The centre of a toy-sized robot wheel needs a cover that also seats the screw holding the wheel on. Heights count from the floor of the wheel's recess. On that floor are a 2.6 mm centre hole, a collar 1.5 mm high with a 7.2 mm bore, and five bosses 4.6 mm across and 3.4 mm high on a 13.8 mm radius. The recess is 28.8 mm across above a ledge at 4.5 mm, and the wheel's face is at 10.5 mm. The screw is 2.2 x 25 mm with a 4.2 mm pan head. It goes into a plastic shaft that ends 16.5 mm below the floor and has a pilot hole 7 mm deep. Buyers fit it with a hand screwdriver, and the cap shouldn't stand out where it gets knocked. We use 120,000 a year.

The screw's length settles the most important size. Under its head the cap has a 2.3 mm floor, so 25 - 16.5 - 2.3 = 6.2 mm enters the shaft. The tip stays 0.8 mm off the bottom of the hole, and the head clamps.

That clamping force should go straight to the wheel's floor. A central tube, 7 mm across, stands in the collar, and the rim's skirt hangs 0.3 mm above the ledge, so the screw doesn't bend the rim. The tube's 5.2 mm bore takes the screw head.

The rim is 28.4 mm across, which leaves 0.2 mm all round. Five forked spokes join it to the tube, with open gaps between them. In those gaps the two mould halves shut on each other, so the cap is moulded in ABS without slides. Its highest edge is at 9.1 mm, 1.4 mm below the wheel's face and out of the way of knocks.

The model, in CadQuery:

```python
"""Hub cap. A dished rim and a screw tube, joined by five forked spokes whose arms run into each other along the rim."""

import math
import cadquery as cq

LEAD_IN = 0.3
DRAFT = 1
CAP_SEAT_R = 14.4
LEDGE_Z = 9
OUTER_FLOOR = 4.5
SCREW_CLEAR_D = 2.6
SLIP = 0.2  # the slip fit between two mouldings
CAP_TUBE_D, CAP_BORE, CAP_TUBE_H, CAP_FLOOR = 7, 5.2, 8.3, 2.3
CAP_RIM_R, CAP_RIM_Z, CAP_WALL = 12.2, 8.5, 1.2
CAP_BOWL_R, CAP_BACK_Z, CAP_HUB_R = 9.8, 3.5, 4.8
SPOKES, SPOKE_W, FORK_R, FORK_ANGLE = 5, 2.2, 7.3, 17
CAP_RIB_W, CAP_RIB_R, CAP_RIB_Z, CAP_RIB_BLEND, CAP_DISH_R = 1, 13.1, 9.1, 1.4, 45


def lean(height, angle=DRAFT):
    return height * math.tan(math.radians(angle))


def polar(radius, angle):
    return radius * math.cos(math.radians(angle)), radius * math.sin(math.radians(angle))


def turned(*points):
    """A solid of revolution about z from (radius, z) corners."""
    return cq.Workplane("XZ").polyline(points).close().revolve(360, (0, 0, 0), (0, 1, 0))


CAP_R = CAP_SEAT_R - SLIP
CAP_SKIRT_Z = LEDGE_Z - OUTER_FLOOR + 0.3
CAP_BACK = [
    (SCREW_CLEAR_D / 2, 0), (CAP_TUBE_D / 2 - LEAD_IN, 0), (CAP_TUBE_D / 2 - lean(CAP_BACK_Z), LEAD_IN), (CAP_TUBE_D / 2, CAP_BACK_Z),
    (CAP_BOWL_R + CAP_WALL, CAP_BACK_Z), (CAP_R - CAP_WALL - 0.4, CAP_RIM_Z - CAP_WALL), (CAP_R - CAP_WALL, CAP_RIM_Z - CAP_WALL),
    (CAP_R - CAP_WALL + 0.1, CAP_SKIRT_Z), (CAP_R - LEAD_IN, CAP_SKIRT_Z), (CAP_R - 0.1, CAP_SKIRT_Z + LEAD_IN), (CAP_R, CAP_RIM_Z - CAP_WALL / 2),
]

pitch, height, rib_r = 360 / SPOKES, CAP_RIB_Z - CAP_BACK_Z, CAP_R - LEAD_IN
fork, tip = (FORK_R, SPOKE_W / 2 - CAP_RIB_W / 3), polar(CAP_RIB_R, FORK_ANGLE)


def across(point):
    """The same point on the facing arm of the next spoke."""
    return polar(math.hypot(*point), pitch - math.degrees(math.atan2(point[1], point[0])))


# the blend between an arm and the rim arc: its centre lies at blend_angle
arm_angle = math.degrees(math.atan2(tip[1] - fork[1], tip[0] - fork[0]))
along, aside = polar(1, arm_angle)
blend_offset = fork[1] * along - fork[0] * aside + CAP_RIB_BLEND
blend_angle = arm_angle + math.degrees(math.asin(blend_offset / (CAP_RIB_R - CAP_RIB_BLEND)))
blend_x, blend_y = polar(CAP_RIB_R - CAP_RIB_BLEND, blend_angle)
arm_end = (blend_x + CAP_RIB_BLEND * aside, blend_y - CAP_RIB_BLEND * along)
rim_start = polar(CAP_RIB_R, blend_angle)


def loop_outline(z, half_width):
    """The outline at height z of two facing arms and the rim arc between them."""
    return (
        cq.Workplane("XY", origin=(0, 0, z))
        .moveTo(*fork)
        .lineTo(*arm_end)
        .tangentArcPoint(rim_start, relative=False)
        .threePointArc(polar(CAP_RIB_R, pitch / 2), across(rim_start))
        .tangentArcPoint(across(arm_end), relative=False)
        .lineTo(*across(fork))
        .offset2D(half_width)
        .val()
    )


# the ribs are wide at the foot and narrow towards the front
spoke_start, spoke_end = (CAP_TUBE_D + CAP_BORE) / 4, FORK_R + CAP_RIB_W / 2
spoke = (
    cq.Workplane("XY", origin=((spoke_start + spoke_end) / 2, 0, CAP_BACK_Z))
    .rect(spoke_end - spoke_start + 2 * lean(height), SPOKE_W + 2 * lean(height))
    .extrude(height, taper=DRAFT)
)
loop = cq.Workplane(obj=cq.Solid.makeLoft(
    [loop_outline(CAP_BACK_Z, CAP_RIB_W / 2 + lean(height)), loop_outline(CAP_RIB_Z, CAP_RIB_W / 2)], True
))
envelope = turned(
    (0, CAP_BACK_Z), *CAP_BACK[4:6], (rib_r, CAP_RIM_Z - CAP_WALL / 2), (rib_r, CAP_RIB_Z), (0, CAP_RIB_Z)
).rotate((0, 0, 0), (0, 0, 1), 180)
dish = (
    cq.Workplane("XY", origin=(0, 0, CAP_RIB_Z + math.sqrt(CAP_DISH_R ** 2 - CAP_RIM_R ** 2)))
    .sphere(CAP_DISH_R)
    .rotate((0, 0, 0), (0, 0, 1), 180)
)
ribs = spoke.union(loop).intersect(envelope).cut(dish)

cap = turned(
    *CAP_BACK[:4], (CAP_HUB_R + 0.1, CAP_BACK_Z), (CAP_HUB_R, CAP_BACK_Z + CAP_WALL), (CAP_TUBE_D / 2 + 0.1, CAP_BACK_Z + 2 * CAP_WALL), (CAP_TUBE_D / 2, CAP_TUBE_H),
    (CAP_BORE / 2, CAP_TUBE_H), (CAP_BORE / 2 - lean(CAP_TUBE_H - CAP_FLOOR), CAP_FLOOR), (SCREW_CLEAR_D / 2 + lean(CAP_FLOOR), CAP_FLOOR),
)
cap = cap.union(turned((CAP_BOWL_R, CAP_BACK_Z), *CAP_BACK[4:], (CAP_R - LEAD_IN / 2, CAP_RIM_Z), (CAP_RIM_R, CAP_RIM_Z)))
cap = cap.union(
    cq.Workplane("XY").polarArray(0, 0, 360, SPOKES).eachpoint(lambda loc: ribs.val().moved(loc))
)

result = cap
```
